Coolant coming back from the load enters a welded 304 tank through this pipe, and should stir the bath as it does so. Datum: x right from the tank's centreline, y back from the cabinet's front, z up from the bench, in mm.

It passes the tank's rear wall (y = 388.5 to 390) through a 10.2 hole at x = 56, z = 352, and is welded there. It then passes a rubber grommet at y = 419. A hose fitting with a 7.9 spigot is welded on its end at y = 425.

Inside, liquid stands up to z = 346. An upright cooling coil, 63 in outer radius, has its axis at x = 0, y = 198 and spans z = 232 to 335. A pump that lifts out upward reaches x = 46 between y = 292 and 376. The side wall is at x = 78.5.

Flow is about 5 L/min of ethanol or glycol-water, −20 to 30 °C. Yearly need: 1,000.

The hole and the spigot call for a 10 × 1 mm tube. In 304 it welds to the tank and stands both coolants.

The wall joint lies above the liquid, but a return that falls from there would splash and leave the bath still. So the pipe runs in level, dips at about 46° and ends level at z = 290, half-way up the coil. Its mouth is at y = 263, just behind the coil, and points forward at x = 56. At 5 L/min the jet leaves at about 1.7 m/s along the coil's flank and sets the bath circling through the turns.

The whole pipe stays in the plane x = 56. That keeps it 5 mm from the pump, which can still be lifted out, and 17.5 mm from the side wall.

Two bends of 25 mm radius, 2.5 diameters, with at least 25 mm of straight beside each, make it an easy bending job.

The model, in build123d:

```python
"""Return pipe."""

from math import radians, tan
from build123d import *

DEPTH = 420
TANK_W = 160
TANK_L = 270
TANK_Y = 255
TANK_FRONT = TANK_Y - TANK_L / 2
TANK_REAR = TANK_Y + TANK_L / 2
COIL_PLATE = (TANK_W, 156)
PUMP_PLATE = (TANK_W, 112)
COIL_Y = TANK_FRONT + COIL_PLATE[1] / 2
PUMP_Y = TANK_REAR - PUMP_PLATE[1] / 2
PIPE_D = 10
PIPE_BEND = 25
RETURN = (56, 352)
PORT_Y = DEPTH + 5
JET_Z = 290
LINE_WALL = 1
CUT = Mode.SUBTRACT


def bent(radius, *points):
    """Straight runs through the points, with a bend at each corner."""
    here, *rest = map(Vector, points)
    with BuildLine() as line:
        for corner, beyond in zip(rest, rest[1:]):
            a, b = (corner - here).normalized(), (beyond - corner).normalized()
            setback = radius * tan(radians(a.get_angle(b) / 2))
            run = Line(here, corner - a * setback)
            here = TangentArc(run @ 1, corner + b * setback, tangent=a) @ 1
        Line(here, rest[-1])
    return line.wire()


def return_path():
    """It enters above the level and jets along the side of the coil, which sets the bath circling through the turns."""
    x, z = RETURN
    return bent(PIPE_BEND, (x, PORT_Y, z), (x, PUMP_Y + 25, z), (x, PUMP_Y - 35, JET_Z), (x, COIL_Y + 65, JET_Z))


path = return_path()
d = PIPE_D
wall = LINE_WALL

with BuildPart() as p:
    with BuildSketch(Plane(path @ 0, z_dir=path % 0)):
        Circle(d / 2)
        Circle(d / 2 - wall, mode=CUT)
    sweep(path=path)

result = p.part
```
